A contactor's magnet has a 12 mm plunger with a 30 x 32 mm armature plate at each end. Two of these parts, facing each other across the plunger, carry the flux round the outside of the coil. They go on from the sides, after both plates are fixed. That makes 1,000,000 a year.

Measure Y from the plunger's axis and Z forward from the part's rear face.
- The front armature lands at Z 30.8, out to Y 16. Both parts share an estimated pull of 34 N.
- Housing ribs bear on the same face between Y 16.7 and 17.7.
- A rubber pad pushes on the rear face with 15 N.
- A ferrite magnet, 24 x 12 mm, is glued on at Y 19.5, between Z 10.85 and 22.85.
- The coil former's front face lies at Z 28.8, and its 14.2 mm hub stands 1.6 mm further forward.
- Two return springs, 4.5 mm across, stand on that face at Y 0, 13.05 mm to either side of the axis, and run forward between the two parts.
- The rear armature comes as near as Z 2.25, the plunger's riveted end to Z 1.45.
- Ribs in the base leave room to Y 21.65 and a width of 32.3 mm.

Flux has to pass from one armature's end to the other, round a coil that is already trapped between the plates. A C-shaped half that closes from the side does this without a joint in its back.

It is stamped from 2 mm DC01 strip, cheap at a million a year, and both ends are folded up. Annealing at 820 °C restores the permeability lost in cold work, and 5 µm of zinc protects it.

The part is 32 mm wide. At the 3 mm hole in its back, the two halves together leave 2 x (32 - 3) x 2 = 116 mm² of iron, against 113 mm² in the plunger, so the back is no bottleneck.

The inside bends have a 1 mm radius, half the thickness. The outside radius is then 3 mm, and the front face stays flat out to Y 18.5. Armature and housing ribs therefore both meet flat metal. A 14.5 mm round notch in each leg leaves 0.15 mm round the former's hub and lets the plunger's riveted end pass at the rear.

The model, in CadQuery:

```python
"""Outer yoke. Here Z starts 7 mm behind the part's rear face: take 7 off for the brief's Z."""

import cadquery as cq

PLAY = 0.1
FLOOR_Z = 5.5
YOKE_T, YOKE_W, YOKE_R, YOKE_FRONT, YOKE_END_Y, YOKE_HOLE = 2, 32, 1, 37.8, 3.3, 3
PAD_T = 2
PAD_SQUEEZE = 0.25
YOKE_BACK = FLOOR_Z + PAD_T * (1 - PAD_SQUEEZE)
INNER_T = 1
MAGNET_T = 2.5
CORE_D = 14.2
BOBBIN_H = 32
NOTCH_D = CORE_D + 3 * PLAY
YOKE_Y = BOBBIN_H / 2 + INNER_T + MAGNET_T

back, radius = YOKE_Y + YOKE_T, YOKE_R + YOKE_T
height = YOKE_FRONT - YOKE_BACK

inside = (
    cq.Workplane("XY", origin=(0, YOKE_END_Y, YOKE_BACK + YOKE_T))
    .box(YOKE_W, YOKE_Y - YOKE_END_Y, height - 2 * YOKE_T, centered=(True, False, False))
    .edges("|X and >Y")
    .fillet(YOKE_R)
)
notch = cq.Workplane("XY").circle(NOTCH_D / 2).extrude(YOKE_FRONT)

yoke = (
    cq.Workplane("XY", origin=(0, YOKE_END_Y, YOKE_BACK))
    .box(YOKE_W, back - YOKE_END_Y, height, centered=(True, False, False))
    .edges("|X and >Y")
    .fillet(radius)
    .cut(inside)
    .cut(notch)
    .faces(">Y")
    .workplane(centerOption="CenterOfBoundBox")
    .hole(YOKE_HOLE, YOKE_T)
)

result = yoke
```
